- Carries an emergency stop, a reset button and a warning beacon at the rear of a field robot, behind its tank.
- ISO 13850 wants the stop at least 600 mm above the ground.
- Each device needs a 22.3 mm hole in a sheet of up to 6 mm, and room for a 28 mm nut and 25 mm of body below. The beacon is 44 mm across, the buttons 40 and 30.
- Support: an upright sheet lip, 356 mm wide, whose top is 402 mm above the ground. M5 studs stand out of its rear face 82 mm to each side of the middle, 372 and 392 mm up.
- Nothing may stand ahead of that rear face, because the tank swells.
- Someone may shove the top with 200 N. Rain and sun.
- 50 a year.

A shove of 200 N at the top bends the post with 46 N m at the upper studs. A flat 2 mm strip, 190 mm wide, would see 360 MPa and fold. With a 30 mm flange along each side it becomes a channel, and the stress falls to about 44 MPa. So 2 mm of 5052 is enough, lasered and bent.

The web lies flat on the lip from 360 mm up, with four 5.5 mm holes for the studs. Both flanges point aft, away from the tank.

At 620 mm the web turns aft into a shelf 50 mm deep. Its three holes are 65 mm apart, with the stop in the middle, and 27 mm behind the lip, so that the 28 mm nuts clear the web. The shelf is open below, where nuts and cables are fitted.

Square corners in 2 mm sheet can cut a hand that strikes for the stop. So the shelf's two aft corners and the flanges' corners, top and bottom, are rounded to 10 mm in the laser's outline, and all edges are deburred before coating.

Powder coated against weather.

The part in build123d (millimetres):

```python
"""Stop post. A channel behind the tank; its shelf carries the tail's stop button at hand height, ISO 13850, and the reset button and the beacon.

x is measured from the middle, z up from the ground, and y runs aft; the lip's rear face lies at y = 730.5.
"""

from collections import namedtuple
from math import dist, radians, tan
from build123d import *

Bore = namedtuple("Bore", "at along d depth kind sink", defaults=("through", 0))
PITCH = {2: 0.4, 3: 0.5, 4: 0.7, 5: 0.8, 6: 1, 8: 1.25, 10: 1.5, 12: 1, 20: 2.5, 9.73: 0.907, 13.16: 1.337, 26.44: 1.814}
CLEAR = {2: 2.4, 3: 3.4, 4: 4.5, 5: 5.5, 6: 6.6, 8: 9, 10: 11}
UP = (0, 0, 1)
DOWN = (0, 0, -1)
AFT = (0, 1, 0)
DECK_T, COVER_T = 3, 2
CRADLE_YS = (2.5, 727.5)
BUTTON_HOLE = 22.3
STOP_POST, STOP_POST_ZS = (190, 30, 50), (360, 620)  # width, flanges and shelf
CORNER_R = 10  # for the hand that strikes for the stop; all edges are deburred too
STOP_POST_STUDS = [(x, z) for x in (-82, 82) for z in (372, 392)]  # beside the post's flanges, and flush on the tank's side of the lip
RESET_X, BEACON_X = -65, 65


def place(at, z=UP, x=None):
    return Plane(at, x_dir=x, z_dir=z).location


def broken(points):
    """A profile of (r, z) corners; a third number is that corner's chamfer."""
    out = []
    for k, (r, z, *size) in enumerate(points):
        if not size:
            out.append((r, z))
            continue
        for other in (points[k - 1], points[(k + 1) % len(points)]):
            share = size[0] / dist((r, z), other[:2])
            out.append((r + (other[0] - r) * share, z + (other[1] - z) * share))
    return out


def half_section(points):
    """The sketch to revolve about z."""
    with BuildSketch(Plane.XZ) as sketch:
        with BuildLine():
            Polyline(*broken(points), close=True)
        make_face()
    return sketch.sketch


def turned(points):
    with BuildPart() as part:
        revolve(half_section(points), Axis.Z)
    return part.part


def core_of(hole):
    """The drill that goes before a tap or reamer, and its depth to the shoulder."""
    if "tapped" in hole.kind:
        return round(hole.d - PITCH[hole.d] + 0.01, 1), hole.depth + 1.7 * PITCH[hole.d] * ("blind" in hole.kind)
    if "reamed" in hole.kind:
        return round(hole.d - 0.2, 1), hole.depth + 0.8 * ("blind" in hole.kind)
    return hole.d, hole.depth


def drill(holes):
    """Cuts holes into the piece that is being built. Blind ones end in the drill's point."""
    for hole in holes:
        (core, deep), r = core_of(hole), hole.d / 2
        mouth = [(hole.sink / 2, -0.5), (hole.sink / 2, 0), (r, hole.sink / 2 - r)] if hole.sink else [(r, -0.5)]
        step = [(core / 2, hole.depth), (core / 2, deep)] if deep > hole.depth else []
        tip = deep + 0.3 * core * ("blind" in hole.kind)
        add(place(hole.at, hole.along) * turned([(0, -0.5), *mouth, (r, hole.depth), *step, (0, tip)]), mode=Mode.SUBTRACT)


def folded(points, thickness):
    """The section of a bent sheet along its centre line; each bend's inside radius is one thickness."""
    corners = [Vector(p) for p in points]
    ways = [(b - a).normalized() for a, b in zip(corners, corners[1:])]
    leads = [0, *(1.5 * thickness * tan(radians(a.get_angle(b)) / 2) for a, b in zip(ways, ways[1:])), 0]
    with BuildSketch() as sketch:
        with BuildLine():
            ends = []
            for half in (thickness / 2, -thickness / 2):
                flats = [(corners[k] + way * leads[k] + Vector(-way.Y, way.X) * half, corners[k + 1] - way * leads[k + 1] + Vector(-way.Y, way.X) * half) for k, way in enumerate(ways)]
                for flat in flats:
                    Line(*flat)
                for way, before, after in zip(ways, flats, flats[1:]):
                    TangentArc(before[1], after[0], tangent=way)
                ends.append((flats[0][0], flats[-1][1]))
            for end in zip(*ends):
                Line(*end)
        make_face()
    face = sketch.sketch.face()
    return face if face.normal_at().Z > 0 else -face


CRADLE_BACK = CRADLE_YS[1] + DECK_T
TAIL_BUTTON, RESET_BUTTON, BEACON = ((x, CRADLE_BACK + 27, STOP_POST_ZS[1]) for x in (0, RESET_X, BEACON_X))

(width, flange, shelf), (foot, top), t = STOP_POST, STOP_POST_ZS, COVER_T
half, web = (width - t) / 2, CRADLE_BACK + t / 2
with BuildPart() as part:
    extrude(Pos(0, 0, foot) * folded([(-half, CRADLE_BACK + flange), (-half, web), (half, web), (half, CRADLE_BACK + flange)], t), amount=top - foot - 2 * t)
    fillet(part.edges().filter_by(Axis.X).group_by(Axis.Y)[-1], CORNER_R)  # the flanges' corners
    extrude(Plane.YZ * folded([(web, top - flange), (web, top - t / 2), (CRADLE_BACK + shelf, top - t / 2)], t), amount=half - 2 * t, both=True)
    fillet(part.edges().filter_by(Axis.Z).group_by(Axis.Y)[-1], CORNER_R)  # the shelf's aft corners
    drill([Bore(at, DOWN, BUTTON_HOLE, t) for at in (TAIL_BUTTON, RESET_BUTTON, BEACON)] + [Bore((x, CRADLE_BACK, z), AFT, CLEAR[5], t) for x, z in STOP_POST_STUDS])

result = part.part
```
